A warehouse robot that carries 600 kg has a welded chassis. This cross wall ties its two side walls together near the front and carries sensors. Heights are from the floor, widths from the robot's centreline.

- Side walls: inner faces at ±192 mm, about 180 mm high here. Each takes up to 3.1 kN from the suspension, 95 mm further back.
- Base plate: top at 25 mm, 5 mm thick, with slots 36.4 × 10.4 mm at ±165 mm, long side across the robot.
- Sensor bracket on the front face: two M5 screws at ±25 mm, 153 mm high, carrying about 0.5 kg.
- Front cover: two M5 screws from above at ±110 mm, seated at 200 mm.
- Sensor cables of up to 5 mm, with their plugs, pass through about 165 mm high, 55 to 90 mm right of centre.
- Nothing above 205 mm.
- Indoors, washed floors; 1,000 a year.

The wall has to brace two side walls, so it fills the whole 384 mm between them and can be welded along both edges. I cut it from 10 mm S235 by laser: there is no bend, and 10 mm leaves room for M5 threads in its top edge.

Two tabs, 36 mm wide and 4 mm deep, drop into the base's slots. They place the wall for welding and stay 1 mm short of the base's underside.

The top rises to 200 mm only between ±124 mm, where the cover's screws need it, and slopes down to 174 mm at the side walls. The cover's threads are 11 mm deep from above; the bracket's go right through.

An upper window of 56 × 32 mm passes the cables. Its twin on the left and two lower ones of 132 × 74 mm lighten the wall. All four take out 1.8 kg, and a 72 mm web stays in the middle below the bracket. Corners are rounded to 12 mm. Powder coat follows welding.

The part in build123d (millimetres):

```python
"""Front wall. x is the width from the centreline, positive to the left; y is the height from the floor; z = 0 is the rear face."""

import math
from collections import namedtuple
from build123d import *

FRONT, REAR = 1, -1
LEFT, RIGHT = 1, -1
SIDES = (LEFT, RIGHT)
CLEARANCE = 20
COVER_SCREWS = {FRONT: [(92, 256), (300, 110)], REAR: [(-103, 256), (-222, 206)]}
BASE_T = 5
STEEL_T = 10
TAB_L = 36
TAB_H = 4
FLOOR = CLEARANCE + BASE_T
SIDE_Y = 192
SIDE_TOP = 192
CROSS_TABS = (-165, 165)
FORK_TOP = 178
FRONT_WINDOWS = [(132, 74, (102, 88)), (56, 32, (78, 160))]
GUIDE_T = 8
GUIDE_TOP = SIDE_TOP + GUIDE_T
SHELF_Z = 175
SHELF_Y = 40


def tan(angle):
    return math.tan(math.radians(angle))


UP, DOWN = (0, 0, 1), (0, 0, -1)
PITCH = {3: 0.5, 4: 0.7, 5: 0.8, 6: 1, 8: 1.25, 10: 1.5}  # ISO 261 coarse
Bore = namedtuple("Bore", "at along d depth kind through sink", defaults=("drill", True, 0))


def through(points, top, d, kind="drill", sink=0, depth=None):
    return [Bore((x, y, top), DOWN, d, depth or top, kind, True, sink) for x, y in points]


def blind(points, along, d, depth, kind="tap"):
    return [Bore(p, along, d, depth, kind, False) for p in points]


def drill_size(hole):
    return round(hole.d - PITCH[hole.d] + 0.01, 1) if hole.kind == "tap" else round(hole.d - (0.2 if hole.d < 13 else 0.5), 1) if hole.kind == "ream" else hole.d


def drill_depth(hole):
    """How far the drill's full diameter goes."""
    return hole.depth + (0 if hole.through else {"tap": 3 * PITCH.get(hole.d, 1), "ream": 0.5, "drill": 0}[hole.kind])


def turned(profile):
    """A solid of revolution about Z from its (radius, z) corners."""
    with BuildPart() as body:
        with BuildSketch(Plane.XZ):
            Polygon(*profile, align=None)
        revolve(axis=Axis.Z)
    return body.part


def bores(holes):
    """The solids that the holes take away."""
    tools = []
    for hole in holes:
        r, core, deep = hole.d / 2, drill_size(hole) / 2, drill_depth(hole)
        mouth = [(hole.sink / 2, 0), (r, hole.sink / 2 - r)] if hole.sink else [(r, 0)]
        foot = [(0, deep)] if hole.through else [(core, hole.depth), (core, deep), (0, deep + core * tan(31))]
        tools.append(Location(Plane(hole.at, z_dir=hole.along)) * turned(list(dict.fromkeys([(0, 0), *mouth, (r, hole.depth), *foot]))))
    return tools


def pad(w, h, r, at=(0, 0)):
    """A rounded rectangle; a slot if the radius is half its width."""
    with BuildSketch() as outline:
        with Locations(at):
            if 2 * r < min(w, h):
                RectangleRounded(w, h, r)
            else:
                SlotOverall(max(w, h), min(w, h), rotation=90 * (h > w))
    return outline.sketch


def slab(outline, thickness, holes=()):
    """A flat piece: its outline drawn up from z = 0, then drilled."""
    with BuildPart() as plate:
        extrude(outline, amount=thickness, dir=UP)
        if holes:
            add(bores(holes), mode=Mode.SUBTRACT)
    return plate.part


def tabs(places, z, way=-1):
    """Tongues on a plate's edge, for the slots of the plate that it is welded to."""
    with BuildSketch() as tongues:
        with Locations([(x, z + way * TAB_H / 2) for x in places]):
            Rectangle(TAB_L, TAB_H)
    return tongues.sketch


EDGE_DOWN = (0, -1, 0)
SHELF_SCREWS = [(side * (SHELF_Y - 15), SHELF_Z - 22) for side in SIDES]
FRONT_WALL_HOLES = [*through(SHELF_SCREWS, STEEL_T, 5, "tap"), *blind([(side * COVER_SCREWS[FRONT][1][1], GUIDE_TOP, STEEL_T / 2) for side in SIDES], EDGE_DOWN, 5, 11)]

half = [(SIDE_Y, FLOOR), (SIDE_Y, FORK_TOP - 4), (COVER_SCREWS[FRONT][1][1] + 14, GUIDE_TOP)]
with BuildSketch() as outline:
    Polygon(*half, *[(-y, z) for y, z in half[::-1]], align=None)
    add(tabs(CROSS_TABS, FLOOR))
    add([pad(w, h, 12, (side * y, z)) for w, h, (y, z) in FRONT_WINDOWS for side in SIDES], mode=Mode.SUBTRACT)

result = slab(outline.sketch, STEEL_T, FRONT_WALL_HOLES)
```
